In a baitcasting reel, one end of the spool's axle runs in the palm-side cover. Design the part that carries it there. Heights are from the cover's outer face, positive outward.

- Cover: aluminium sheet 0.8 mm thick, with an 8.65 mm hole.
- Bearing: 3 x 7 x 3 mm ball bearing, its outer end at -0.5 mm.
- Axle: 3 mm journal that ends at -0.1 mm. A 0.3 mm bronze shim, 5.85 mm across, takes its end thrust and must not fall out when the spool is removed.
- Gears turn inside the cover, beyond -4.2 mm.
- Load: up to 55 N radially, when the line winds near this end at 67 N, and light end thrust from the cast control.
- The outside lies in the angler's palm, in salt spray.
- Quantity: 20,000 a year.

One turned brass piece can hold the bearing, back up the shim and close the hole against the palm. C260 is soft enough to stake.

The 10.5 mm barrel bears on the inside of the cover. An 8.6 mm neck passes through the sheet, and its rim is staked out to 9.4 mm on the outside, so no screws are needed. The bearing presses into a 6.99 mm bore with 1.75 mm of wall round it. The barrel ends at -3.7 mm, 0.5 mm short of the gears.

Behind the bearing, a 6 mm pocket takes the shim. Its floor is at +0.2 mm, exactly one shim beyond the axle's end, and the bearing shuts the shim in. The floor needs thickness to take thrust, so a 7.6 mm crown stands 1.7 mm out of the cover and leaves 1.5 mm of metal. Its edge is chamfered for the hand. The outside is chromed, with the bore masked to keep the press fit.

The part in FreeCAD (millimetres):

```python
"""Palm boss."""

import FreeCAD as App
import Part
from FreeCAD import Vector

STAKE_H = 0.5
COVER_T = 0.8
PALM_FACE = 33.5
AXLE_ENDS, SHIM_T, BEARING_W, BEARING_SEAT = (-33.4, 46.4), 0.3, 3, 6.99  # N7 seats for 683 bearings

BOSS_NECK = 8.6
PALM_SEAT, PALM_FLOOR = -0.5, -AXLE_ENDS[0] + SHIM_T - PALM_FACE  # the boss on the palm cover
PALM_END = PALM_SEAT - BEARING_W - 0.2

# flange, neck through the cover, staked head and spigot
flange = Part.makeCylinder(10.5 / 2, -COVER_T - PALM_END, Vector(0, 0, PALM_END))
flange = flange.makeChamfer(0.3, [e for e in flange.Edges if e.CenterOfMass.z < PALM_END + 0.1])
neck = Part.makeCylinder(BOSS_NECK / 2, COVER_T, Vector(0, 0, -COVER_T))
head = Part.makeCylinder(9.4 / 2, STAKE_H)
spigot = Part.makeCylinder(7.6 / 2, 1.7 - STAKE_H, Vector(0, 0, STAKE_H))
spigot = spigot.makeChamfer(0.3, [e for e in spigot.Edges if e.CenterOfMass.z > 1.7 - 0.1])
body = flange.multiFuse([neck, head, spigot])

# bearing seat, and behind it the shim's pocket, whose floor takes the end thrust
seat = Part.makeCylinder(BEARING_SEAT / 2, PALM_SEAT - PALM_END, Vector(0, 0, PALM_END))
pocket = Part.makeCylinder(6 / 2, PALM_FLOOR - PALM_END, Vector(0, 0, PALM_END))
result = body.cut(seat).cut(pocket)

Part.show(result)
```
